On a turtle-like crawler, a lift servo swings this part, which carries a second servo that sweeps the front flipper. Origin: mid-depth of the lift servo, on its axis; z along the axis to the horn, x toward the sweep servo, y up; mm.

- Both servos: case 34 × 20 × 23, corners R2, axis 9.5 from the nose.
- Lift horn: face z 14.5, 16 across, four M2 holes on a 12 circle; screws 6 long, at most 3 deep in the horn.
- Lift case back: z −11.5, with a fixed bush, 5.92 across, 4.6 long under its flange.
- Sweep servo: mid-depth at (29, 0, 18), axis along y; nose toward +z, horn up. Held by its tail: two M2 screws, 16 apart, 22.5 behind its axis. Side sockets stay open.
- Its lead, three 1.3 wires, must be secured here.
- Travel −55° to +90°; stall 0.42 N m.
- Sand everywhere. Five a year.

A fork and a sleeve in one ABS print join the two servos without a screwed joint between them. It prints on its side, so both fork arms and the web lie within the layers; the idler bore is then reamed to 6 mm for the bush.

The arms are 3 mm thick, which leaves 3 mm of a 6 mm screw in the horn. The case's nose corners sweep a radius of 13.0 mm, so the web starts at 13.5. Arm and boss together take 4 mm of the bush's 4.6.

The web is 11 × 3 mm and is the weakest place. At stall it twists at 420 ÷ (0.28 × 11 × 3²) = 15 MPa, so its corners to the arms are blended.

The sleeve grips the sweep servo's last 15 mm with walls of 2.1 to 2.5 mm, and is notched at the sockets. Under the web a slotted lug takes a cable tie for the lead.

CAD program (CadQuery, mm):

```python
"""Right shoulder link."""

import cadquery as cq

LEFT, RIGHT = -1, 1  # the robot's two sides, and a servo's
M2_CLEAR = 2.3
LEAD_IN = 0.5
SERVO_TAIL = -24.5
SERVO_W = 20
SERVO_D = 23
SERVO_FACE = SERVO_D / 2
CASE_HOLE_X, CASE_HOLE_Y = (7.5, -22.5), 8  # 16 x 30 pattern
HORN_TOP = 14.5
HORN_PCD = 12
PORT_X, PORT_FLOOR = -10, -2
PLUG_L = 9.5
PLUG_W = 3.8
PORT_Y = (SERVO_W - PLUG_W) / 2
SLEEVE_W, SLEEVE_H, SLEEVE_R, SLEEVE_MOUTH = 25, 28, 2, -9.5
SLEEVE_PLAY, SLEEVE_FIT = 0.4, 0.3  # behind the case, and across it
SLEEVE_LIP = 1  # the shoulder that the servo stops on
SLEEVE_END = SERVO_TAIL - SLEEVE_LIP
PLATE, PLATE_R, FORK_W = 17, 4, 11
ARM_T = 3  # leaves 3 of an M2 x 6 screw in the horn, the most that the XL330 allows
FORK_TOP = HORN_TOP + ARM_T
WEB_IN = 13.5
NECK_R, WEB_R = 2, 1  # blends from the horn plate into its neck, and from the web into both arms
IDLER_GAP, IDLER_BOSS, IDLER_BORE = 0.3, 1, 6
FORK_BOTTOM = -SERVO_FACE - IDLER_GAP - IDLER_BOSS - ARM_T
LUG_Y, LUG_SLOT_Y, LUG_SLOT_W, LUG_SLOT_H = -12, -7.7, 2.8, 1.6
TIE_Z = -13.2
SWEEP_OUT, SWEEP_ALONG = 29, 18
SIDES = (LEFT, RIGHT)


def sweep_seat(side):
    """A sweep servo in its link: nose outboard, horn up."""
    return cq.Location(cq.Plane((SWEEP_OUT, 0, SWEEP_ALONG), (0, 0, 1), (0, side, 0)))


HORN_HOLES = [(HORN_PCD / 2 * x, HORN_PCD / 2 * y) for x, y in ((0, 1), (0, -1), (1, 0), (-1, 0))]


def block(x, y, z):
    """A box between three pairs of limits."""
    centre = (sum(x) / 2, sum(y) / 2, sum(z) / 2)
    return cq.Workplane("XY", origin=centre).box(abs(x[1] - x[0]), abs(y[1] - y[0]), abs(z[1] - z[0]))


def rounds(spots, d, z):
    """Upright cylinders between two heights."""
    return cq.Workplane("XY", origin=(0, 0, z[0])).pushPoints(spots).circle(d / 2).extrude(z[1] - z[0])


def both(half):
    return -half, half


CENTRE = [(0, 0)]


def sleeve():
    return (
        block((SLEEVE_END, SLEEVE_MOUTH), both(SLEEVE_W / 2), both(SLEEVE_H / 2))
        .edges("|X")
        .fillet(SLEEVE_R)
    )


def sleeve_room():
    """What a sleeve loses: the servo's pocket with its lead-in, the tail window, the plug notches and the screw holes."""
    wide, high = SERVO_W + SLEEVE_FIT, SERVO_D + SLEEVE_PLAY
    room = block((SERVO_TAIL, SLEEVE_MOUTH), both(wide / 2), (SERVO_FACE - high, SERVO_FACE))
    lead_in = (
        cq.Workplane("YZ", origin=(SLEEVE_MOUTH - LEAD_IN, 0, -SLEEVE_PLAY / 2))
        .rect(wide, high)
        .workplane(offset=LEAD_IN)
        .rect(wide + 2 * LEAD_IN, high + 2 * LEAD_IN)
        .loft(ruled=True)
    )
    room = room.union(lead_in)
    room = room.union(block((SLEEVE_END, SERVO_TAIL), both(SERVO_W / 2 - SLEEVE_LIP), both(SERVO_FACE - SLEEVE_LIP)))
    for side in SIDES:
        room = room.union(
            block(
                (PORT_X - PLUG_L / 2 - 0.5, SLEEVE_MOUTH),
                (side * (PORT_Y - PLUG_W / 2 - 0.5), side * SLEEVE_W / 2),
                (-SLEEVE_H / 2, PORT_FLOOR),
            )
        )
    return room.union(rounds([(CASE_HOLE_X[1], y) for y in both(CASE_HOLE_Y)], M2_CLEAR, both(SLEEVE_H / 2)))


def fork(web_out):
    """The horn plate, web and idler arm that straddle a servo's nose."""
    back = -SERVO_FACE - IDLER_GAP
    horn_z = (HORN_TOP, FORK_TOP)
    plate = block(both(PLATE / 2), both(PLATE / 2), horn_z).edges("|Z").fillet(PLATE_R)
    neck = (
        plate.union(block((0, web_out), both(FORK_W / 2), horn_z))
        .edges("|Z")
        .edges(cq.selectors.BoxSelector((PLATE / 2 - 1, -PLATE, HORN_TOP), (WEB_IN, PLATE, FORK_TOP)))
        .fillet(NECK_R)
        .intersect(block((PLATE / 2 - PLATE_R, web_out), both(PLATE), horn_z))
    )
    part = (
        plate.faces("<Z")
        .edges()
        .chamfer(LEAD_IN)
        .union(neck)
        .union(block((WEB_IN, web_out), both(FORK_W / 2), (FORK_BOTTOM, HORN_TOP)))
    )
    idler_z = (FORK_BOTTOM, FORK_BOTTOM + ARM_T)
    idler_arm = rounds(CENTRE, FORK_W, idler_z).union(block((0, web_out), both(FORK_W / 2), idler_z))
    part = (
        part.union(idler_arm)
        .edges("|Y")
        .edges(cq.selectors.BoxSelector((WEB_IN - 0.1, -1, FORK_BOTTOM), (WEB_IN + 0.1, 1, FORK_TOP)))
        .fillet(WEB_R)
    )
    # the idler's boss; its slope leads the fork onto the case
    boss = cq.Solid.makeCone(
        FORK_W / 2 - 0.2, FORK_W / 2 - 0.2 - IDLER_BOSS, IDLER_BOSS, cq.Vector(0, 0, FORK_BOTTOM + ARM_T)
    )
    return (
        part.union(cq.Workplane(obj=boss))
        .cut(rounds(HORN_HOLES, M2_CLEAR, horn_z))
        .cut(rounds(CENTRE, 3.6, horn_z))
        .cut(rounds(CENTRE, IDLER_BORE, (FORK_BOTTOM, back)))
        .faces("<Z")
        .edges(cq.selectors.RadiusNthSelector(0))
        .chamfer(0.3)
    )


def make_right_shoulder_link():
    seat = sweep_seat(RIGHT)
    web = (WEB_IN, SWEEP_OUT - SLEEVE_W / 2)
    return (
        fork(SWEEP_OUT - SLEEVE_W / 2)
        .union(cq.Workplane(obj=sleeve().val().moved(seat)))
        .cut(cq.Workplane(obj=sleeve_room().val().moved(seat)))
        .union(block(web, (LUG_Y, -FORK_W / 2), (FORK_BOTTOM, SWEEP_ALONG + SLEEVE_END)))
        .cut(
            block(
                web,
                (LUG_SLOT_Y, LUG_SLOT_Y + LUG_SLOT_H),
                (TIE_Z - LUG_SLOT_W / 2, TIE_Z + LUG_SLOT_W / 2),
            )
        )
    )


result = make_right_shoulder_link()
```
